- Bears a carriage on one flank of a prism-shaped, anodised rail. Four share the load.
- Section sizes are from the rail's middle, out and up. Rail: flank at 45° from (18, 5.5) to (23, 0.5).
- Carriage: seat with its back at 25.5 and its top at 7.5, 142 long, closed by a cover at each end. The lower pads rest on a lip at -7.5, from 21 to 25.5 out.
- Grease arrives at height 0 through the back and must reach the flanks.
- The load of 675 N and roll of 14 N m put up to about 1,030 N square onto one pad, at up to 2 m/s.
- Wear is taken up by pressing the pads on one side inward.
- -10 to +80 °C, in an aluminium carriage.
- 8,000 a year.

Acetal slides well on anodising and can be extruded, so the pad is a profile cut to length. Its 45° face is about 5 mm wide and 140.8 long, or 711 mm², so 1,030 N gives 1.45 MPa. That is light as pressure, but at 2 m/s the pad depends on its grease, and its life must be tested.

The section is a wedge with a flat back and top. The rail's push drives it into the corner of its seat, so it needs no screw. It starts 1 mm above the middle, so a pair leaves a 2 mm channel through which the grease reaches both flanks. New pads have 0.05 mm of play on the flank.

It is 1.2 mm shorter than its seat. Warmed by 60 K, it outgrows the aluminium by 87e-6 x 140.8 x 60 = 0.73 mm, and damp adds a little. A full-length pad would push on the covers.

The model, in FreeCAD:

```python
"""Slide pad."""

import math

import FreeCAD as App
import Part
from FreeCAD import Vector

END_ROOM = 1.2  # the pad is this much shorter than its seat, and grows into it with damp and at 80 C
PRISM_TIP = 23
PRISM_LAND = 0.5
CARRIAGE_LENGTH = 142
PAD_BACK = 25.5
PAD_FRONT = 19
PAD_HEIGHT = 15
PAD_GAP = 2
PAD_PLAY = 0.05
PAD_LENGTH = CARRIAGE_LENGTH - END_ROOM


def outline(corners):
    """A face through corners (u, v) or (u, v, radius)."""
    points = [Vector(0, c[0], c[1]) for c in corners]
    bends = []  # the points where the outline enters, rounds and leaves each corner
    for i, (u, v, *radius) in enumerate(corners):
        point = points[i]
        if not radius:
            bends.append([point])
            continue
        r = radius[0]
        back = (points[i - 1] - point).normalize()
        ahead = (points[(i + 1) % len(points)] - point).normalize()
        half = back.getAngle(ahead) / 2
        start = point + back * (r / math.tan(half))
        middle = point + (back + ahead).normalize() * (r / math.sin(half) - r)
        end = point + ahead * (r / math.tan(half))
        bends.append([start, middle, end])
    edges = []
    for bend, following in zip(bends, bends[1:] + bends[:1]):
        if len(bend) == 3:
            edges.append(Part.Arc(*bend).toShape())
        edges.append(Part.LineSegment(bend[-1], following[0]).toShape())
    return Part.Face(Part.Wire(edges))


def slide_pad_section():
    """One wedge on each flank of the prism, which drives it into its corner of the seat; grease passes between two of them."""
    tip, low, high = PRISM_TIP + PRISM_LAND + PAD_PLAY * math.sqrt(2), PAD_GAP / 2, PAD_HEIGHT / 2
    return outline([(PAD_BACK, low, 0.5), (PAD_BACK, high, 0.5), (PAD_FRONT, high, 0.5), (PAD_FRONT, tip - PAD_FRONT), (tip - low, low)])


section = slide_pad_section()
length = PAD_LENGTH

bar = section.translated(Vector(-length / 2, 0, 0)).extrude(Vector(length, 0, 0))

result = bar
Part.show(result)
```
